- Side grip for carrying a wafer pod; one hand may lift the whole pod by it.
- Datum: an upright plane just off the pod's wall, midway between two bosses.
- The bosses are 200 apart on a level line and stand 11.5 out from the plane. Each is 9 across at most, tapped for an M4 x 12 screw with 9.5 of thread, and has an upright fin 2.4 thick and 14.2 high, tapering to 13.8 at its tip.
- Behind the middle 140 mm the pod's wall lies 7.5 behind the plane.
- Gloved fingers need 17 deep over 80 of length.
- Load: 100 N upward at mid-grip.
- Nothing may stand more than 34 out from the plane.
- DI washes, 60 °C. 16,000 a year.

PC is tough enough for a part that gets knocked, and a channel open toward the pod moulds with an even wall.

Each end is a hollow block, 26 x 19, standing 18.5 out. Its socket is 14.6 high at the mouth and closes over the fin with about 0.2 a side, so the lift goes into the fin and the screw only holds the handle on. The floor under the screw's head is 2.5, for 9.5 of thread, and the head lies sunk in the block.

The bar's inner face is scooped to 11.5 from the plane, which gives the fingers 19 over about 90 mm. That leaves the bar 6.4 deep but still 17 high, and height is what the lift bends. Taken as a 200 mm span with 100 N in the middle, 5,000 N mm gives about 24 MPa. Cross ribs, 1.7 thick at their edges and 1.9 at their roots, divide the channel and keep its legs from spreading.

The model, in build123d:

```python
"""Handle. Lies along x, with y up and z away from the dome."""

from build123d import *

WALL = 2.5
DRAFT = 1
CLEAR_D = 4.5
HANDLE_Y = 100
HANDLE_BOSS = 11.5
BLOCK_L, BLOCK_H, BLOCK_OUT, BAR_H, BAR_IN, HANDLE_WALL = 26, 19, 18.5, 17, 5, 2.2
HANDLE_WINDOWS = [(-HANDLE_Y, 8.5), (HANDLE_Y, 8.5)]
GRIP_L, GRIP_IN = 100, 11.5  # the bar is scooped out, which leaves the fingers 19 from the dome


def level(z):
    return Plane.XY.offset(z)


def facing(y):
    """The sketch plane at y: its own axes are x and z, and its normal points to -y."""
    return Plane.XZ.offset(-y)


def edges_at(part, z):
    return part.edges().filter_by(Plane.XY).filter_by_position(Axis.Z, z - 0.01, z + 0.01)


def both(*points):
    """The points and their mirror images across x = 0."""
    return [(side * x, *rest) for x, *rest in points for side in (-1, 1)]


def mirrored(half):
    """A symmetric outline from its right half."""
    return [*half, *((-x, y) for x, y in reversed(half) if x)]


def handle_windows(reach=HANDLE_WALL + 2):
    """The windows in the tops of the two end blocks."""
    with BuildPart() as windows:
        with BuildSketch(facing(BLOCK_H / 2 - HANDLE_WALL - 0.5)), Locations(HANDLE_WINDOWS):
            Rectangle(14, 5)
        extrude(amount=-reach, taper=-DRAFT)
    return windows.part


def handle_gap():
    """The room for the fingers, between the end blocks and behind the bar."""
    with BuildPart() as gap:
        with BuildSketch():
            Rectangle(2 * HANDLE_Y - BLOCK_L + 1.2, 100)
        extrude(amount=BAR_IN, taper=3)
        with BuildSketch(Plane.XZ) as scoop:
            Polygon(*mirrored([(GRIP_L / 2 + 22, BAR_IN - 1), (GRIP_L / 2, GRIP_IN)]), align=None)
            fillet(scoop.vertices().group_by(Axis.Y)[-1], 20)
        extrude(amount=45, both=True)
    return gap.part


socket = (BLOCK_L - 2 * HANDLE_WALL, BLOCK_H - 2 * HANDLE_WALL)
span, bar_top = 2 * HANDLE_Y - BLOCK_L, BLOCK_OUT - 0.6
with BuildPart() as handle:
    with BuildSketch(), Locations(both((HANDLE_Y, 0))):
        RectangleRounded(BLOCK_L, BLOCK_H, 1.8)
    extrude(amount=BLOCK_OUT, taper=DRAFT)
    fillet(handle.edges().group_by(Axis.Z)[-1], 1)
    with BuildPart() as bar:
        with BuildSketch(level(BAR_IN)):
            Rectangle(span + HANDLE_WALL, BAR_H)
        extrude(amount=bar_top - BAR_IN, taper=DRAFT)
        fillet(bar.edges().group_by(Axis.Z)[-1].filter_by(Axis.X), 3)
    add(handle_gap(), mode=Mode.SUBTRACT)
    with BuildSketch(level(BAR_IN)), GridLocations(span / 4, 0, 4, 1):
        RectangleRounded(span / 4 - 1.5, BAR_H - 2 * WALL, 1)
    extrude(amount=bar_top - WALL - BAR_IN, taper=DRAFT, mode=Mode.SUBTRACT)
    fillet(edges_at(handle, bar_top - WALL), 0.7)
    with BuildSketch(), Locations(both((HANDLE_Y, 0))):
        Rectangle(*socket)
    extrude(amount=HANDLE_BOSS, taper=DRAFT, mode=Mode.SUBTRACT)
    with BuildSketch(level(HANDLE_BOSS + WALL)), Locations(both((HANDLE_Y, 0))):
        RectangleRounded(socket[0] - 0.5, socket[1] - 0.5, 1)
    extrude(amount=BLOCK_OUT, taper=-DRAFT, mode=Mode.SUBTRACT)
    with Locations(both((HANDLE_Y, 0))):
        Hole(CLEAR_D / 2)
    # A raised frame round each window
    with BuildSketch(facing(BLOCK_H / 2 - 0.5)), Locations(HANDLE_WINDOWS):
        RectangleRounded(21, 10, 1)
    extrude(amount=-1.2, taper=5)
    add(handle_windows(), mode=Mode.SUBTRACT)

result = handle.part
```
